A gear housing on a robot's head needs a top that also carries two gear reducers. Datum: the vertical shaft in the middle; x to the right, y to the rear.
- Housing top: 150 × 218 mm, centred, with M6 threads at x ±64, y 0 and ±97, and 6 mm dowels at (−64, −40) and (64, 50).
- Reducers at y −55 and y +55: flange 100 square and 27 thick, pilot 80 in diameter and 10 long, four 9 mm holes on a 120 circle at 45°.
- Gear force: 440 N on the rear one. Its teeth must be set to 0.05 to 0.06 mm of play at assembly, by up to 0.3 mm of travel either way.
- The shaft's top bearing, 10 × 19 × 5, locates it endwise, 1.5 mm above the housing. Its washer and screw stand 3.8 mm higher than the bearing.
- Dry hall, 60 a year.

The flanges leave only 10 mm between them, so they reach over the shaft's bearing and washer. I sink these and the screw into the lid, which takes 1.5 + 5 + 3.8 = 10.3 mm. I take 14, which also gives the reducers' M8 screws 13 mm of thread. It is milled from 6061 plate, so that pilots, bearing seat and dowel holes come from one clamping.

The bearing is pressed in from above onto a 1.5 mm lip, with retaining compound. Its seat is 0.01 mm under size. The lip holds the shaft downward; press fit and compound hold it upward, the compound also when the lid is warm and the fit slackens. Between its seat and the two pilot holes at least 4 mm of metal remains.

The front pilot hole is round. The rear one is lengthened by 0.3 mm each way, and an M6 thread from the rear edge reaches it. A set screw there pushes the reducer toward the shaft until the play is right; then its four screws are tightened. The dowel holes are not symmetrical, so the lid fits only one way round.

The part in OpenSCAD (millimetres):

```openscad
// Drive lid.

$fn = 96;
EPS = 0.01;

LEAD_IN = 0.5;
CLEAR = 6.6;
HEAD_ROOM = 11;
B6800 = [10, 19, 5, 12.9];
LID_SEAT = B6800[1] - 0.01;
BOX_W = 150;
BOX_HALF = 109;
LID_T = 14;
LID_SCREWS = [for (x = [-64, 64], y = [-97, 0, 97]) [x, y]];
LID_PINS = [[-64, -40], [64, 50]];
LID_LIP = 1.5;
LID_HOLE = 16.5;
MODULE = 1.25;
TEETH = 44;
CENTRES = MODULE * TEETH;
MESH_TRAVEL = 0.3;
MESH_SCREW_H = 9;
REDUCER_CIRCLE = 120;
REDUCER_PILOT = 80;
THROUGH = LID_T + EPS;

// Cutters go down from z = 0.
module drilled(d, depth) {
    translate([0, 0, -depth])
        cylinder(d = d, h = depth + EPS);
}

module seat(d, depth, lead = LEAD_IN) {
    rotate_extrude()
        polygon([
            [0, -depth],
            [d / 2, -depth],
            [d / 2, -lead],
            [d / 2 + lead + EPS, EPS],
            [0, EPS]
        ]);
}

module counterbored(sunk, depth) {
    drilled(HEAD_ROOM, sunk);
    drilled(CLEAR, depth);
}

module on_mesh_screw() {
    translate([0, BOX_HALF, MESH_SCREW_H])
        rotate([-90, 0, 0])
            children();
}

module lid() {
    difference() {
        translate([-BOX_W / 2, -BOX_HALF, 0])
            cube([BOX_W, 2 * BOX_HALF, LID_T]);

        translate([0, 0, LID_T]) {
            seat(LID_SEAT, LID_T - LID_LIP);
            drilled(LID_HOLE, THROUGH);

            for (y = [-CENTRES, CENTRES - MESH_TRAVEL, CENTRES + MESH_TRAVEL])
                translate([0, y, 0])
                    seat(REDUCER_PILOT, THROUGH, $fn = 192);

            for (y = [-CENTRES, CENTRES], a = [45 : 90 : 315])
                translate([0, y, 0])
                    rotate([0, 0, a])
                        translate([REDUCER_CIRCLE / 2, 0, 0])
                            drilled(8, THROUGH);

            for (p = LID_SCREWS)
                translate(p)
                    counterbored(6.5, THROUGH);

            for (p = LID_PINS)
                translate(p)
                    drilled(6.02, THROUGH);
        }

        on_mesh_screw()
            drilled(6, BOX_HALF - CENTRES - REDUCER_PILOT / 2 + 1);
    }
}

lid();
```
